This is the body of a microscope's viewing head. It shields a beam splitter from light and dust and carries both the eyepiece hinge and the camera. Datum: its lower face at the vertical light axis; x right, y away from the user.

Below is a floor plate, 64 x 70 mm, from y -38 to 32, held by M3 screws at (±16.5, ±10) that reach 7 mm into the housing. The prism on it needs 20 x 24 mm and 25 mm of height.

The beam turns at 13 mm height and leaves toward the user, 30 degrees upward. Square to it, 36 mm along, sits the hinge: 34 mm in diameter, an 18 mm light hole, and four M2.5 screws at ±8.7 mm each way that reach in 5 mm. On top, at 59 mm, screws the camera port, M30x1, 6.5 mm long.

The camera and its screen weigh less than 1 kg; fingers press the screen with 1 N, up to 345 mm above the datum. Quantity: 2,000 a year.

A closed shell with an inclined face, inner bosses and a port suits die-casting at 2,000 a year; milling it from solid would turn most of the block into chips. Aluminium A380 keeps the weight down on top of the instrument.

The shell is open at the bottom, so one core forms the inside, and the floor plate shuts it. Walls are 3 mm with 0.7 degrees of draft. The wall behind the hinge is 6 mm, because the M2.5 screws need 5 mm of thread. That face is machined after casting, as it sets the eyepieces' angle.

Four 6.5 mm bosses run up from the lower edge for the M3 screws, outside the prism's room. Around the port a 35 mm neck leaves 2.5 mm of metal outside the M30 thread and leads the camera's weight and the 1 N x (345 - 59) mm = 0.29 N m of a screen press into the shell. The roof curves down toward the back.

The part in CadQuery (millimetres):

```python
"""Head housing. Its lower face, the brief's datum, lies at z = 252 here; x and y are the brief's."""

from math import cos, radians, sin, tan
import cadquery as cq

PITCH = {3: 0.5}
SEAT_Z = 250
INCLINE, BEAM_Z, FACE, HEAD_X, HEAD_Y, HEAD_TOP = 30, 265, 36, 32, (-38, 32), 311
LEAN = (0, -cos(radians(INCLINE)), sin(radians(INCLINE)))
HINGE = cq.Plane(origin=(0, FACE * LEAN[1], BEAM_Z + FACE * LEAN[2]), xDir=(1, 0, 0), normal=LEAN)
HEAD_ARC = [(-24, 300), (2, 292.5), (32, 267)]
HEAD_SCREWS = [(x, y) for x in (-16.5, 16.5) for y in (-10, 10)]
HEAD_Z = SEAT_Z + 2
HINGE_SCREWS = [(x, y) for x in (-8.7, 8.7) for y in (-8.7, 8.7)]
PORT_THREAD = (30, 1)


def rod(d, length, draft):
    """A round bar or hole down from the head's top; with draft it widens as it goes."""
    end = d / 2 + length * tan(radians(draft))
    return cq.Workplane(obj=cq.Solid.makeCone(d / 2, end, length, cq.Vector(0, 0, HEAD_TOP), cq.Vector(0, 0, -1)))


def pad(w, h, r, z0, z1, draft, centre):
    """A rounded rectangle, w x h at z0, that narrows by its draft toward z1."""
    lean = (z1 - z0) * tan(radians(draft))
    low = cq.Sketch().rect(w, h).vertices().fillet(r)
    high = cq.Sketch().rect(w - 2 * lean, h - 2 * lean).vertices().fillet(r - lean)
    return (
        cq.Workplane("XY", origin=(*centre, z0))
        .placeSketch(low, high.moved(cq.Location(cq.Vector(0, 0, z1 - z0))))
        .loft(ruled=True)
    )


def tapped(d, depth, places):
    """A blind metric thread and the drilled hole below it."""
    thread = places.circle(d / 2).extrude(depth)
    return thread.union(places.circle((d - PITCH[d]) / 2).extrude(depth + 3 * PITCH[d]))


def under_arc(lift, x=50):
    """What lies under the head's curved top, lifted or sunk."""
    arc = cq.Edge.makeThreePointArc(*(cq.Vector(-x, y, z) for y, z in HEAD_ARC))
    return cq.Workplane("YZ", origin=arc.arcCenter().toTuple()).circle(arc.radius() + lift).extrude(2 * x)


def head_form(wall, front, z):
    """The head's outside, or its room: upright sides, curved top and inclined face."""
    return (
        pad(2 * (HEAD_X - wall), HEAD_Y[1] - HEAD_Y[0] - 2 * wall, 8 - wall, z, 305, 0.7, (0, sum(HEAD_Y) / 2))
        .intersect(under_arc(-wall))
        .intersect(cq.Workplane(HINGE).workplane(offset=-front).rect(100, 180).extrude(-120))
    )


base = cq.Workplane("XY", origin=(0, 0, HEAD_Z))
top = cq.Workplane("XY", origin=(0, 0, HEAD_TOP))
hinge = cq.Workplane(HINGE)

posts = base.pushPoints(HEAD_SCREWS).circle(6.5 / 2).extrude(50, taper=-0.7)
head_room = head_form(3, 6, HEAD_Z - 1).cut(posts)
head_shell = head_form(0, 0, HEAD_Z).union(rod(35, 36, 1)).cut(head_room).cut(rod(28, 42, -1.5))

d, pitch = PORT_THREAD
result = (
    head_shell
    .cut(top.circle(d / 2).extrude(-8))
    .cut(top.circle((d - pitch) / 2).extrude(-10))
    .cut(hinge.circle(18 / 2).extrude(-7))
    .cut(hinge.pushPoints(HINGE_SCREWS).circle(2.5 / 2).extrude(-7))
    .cut(tapped(3, 10, base.pushPoints(HEAD_SCREWS)))
)
```
